- Low rail at each end of an open kitchen shelf. It stops crockery from sliding off; the shelf carries 100 N.
- The shelf is 280 mm deep; y = 0 is its front edge.
- A rear lip, 12 mm thick and 24 high, runs along the back from y = 268. The side lip meets it squarely.
- The shelf's top is bored 12 mm deep for 6 × 25 dowels at y = 90 and 200, 6 mm in from the shelf's end. The lip may not overhang that end, where steel brackets stand 2 mm away.
- People reach past its front end all day.
- Two to a shelf: 800 a year. Steam and wiping.

A strip this slim gets knocked, and its edges stay bare, so I use solid oak with the grain along it rather than veneered board. It is 12 mm thick, which puts its outer face flush with the shelf's end and leaves 3 mm of wood on each side of the dowels. At 24 high it matches the rear lip and butts against it at y = 268.

The front end starts 35 mm back from the shelf's edge and rises at 45 degrees, so there is no upright corner to catch a sleeve. A single mitre cut on the saw makes it.

Two holes, 6 mm across and 15 deep, are bored from below. They leave 9 mm of wood above, so nothing shows. Two dowels also keep the lip straight while the glue sets. The strip is the same on both faces, so one part fits either end of the shelf. It is varnished.

CAD program (FreeCAD, mm):

```python
"""Side lip."""

import FreeCAD as App
import Part
from FreeCAD import Vector

THIN = 12
PEG = (6, 25)
DOWEL_IN = 12  # depth of a dowel's hole in a board's face
SHELF_D = 280
LIP_H = 24
LIP_SET_BACK = 35
SIDE_PEGS = (90, 200)


def end_depth(dowel):
    return dowel[1] - DOWEL_IN + 2


profile = Part.makePolygon([
    Vector(-THIN / 2, LIP_SET_BACK, 0),
    Vector(-THIN / 2, SHELF_D - THIN, 0),
    Vector(-THIN / 2, SHELF_D - THIN, LIP_H),
    Vector(-THIN / 2, LIP_SET_BACK + LIP_H, LIP_H),
    Vector(-THIN / 2, LIP_SET_BACK, 0),
])
lip = Part.Face(profile).extrude(Vector(THIN, 0, 0))

holes = [
    Part.makeCylinder(PEG[0] / 2, end_depth(PEG), Vector(0, y, 0))
    for y in SIDE_PEGS
]

result = lip.cut(holes)
Part.show(result)
```
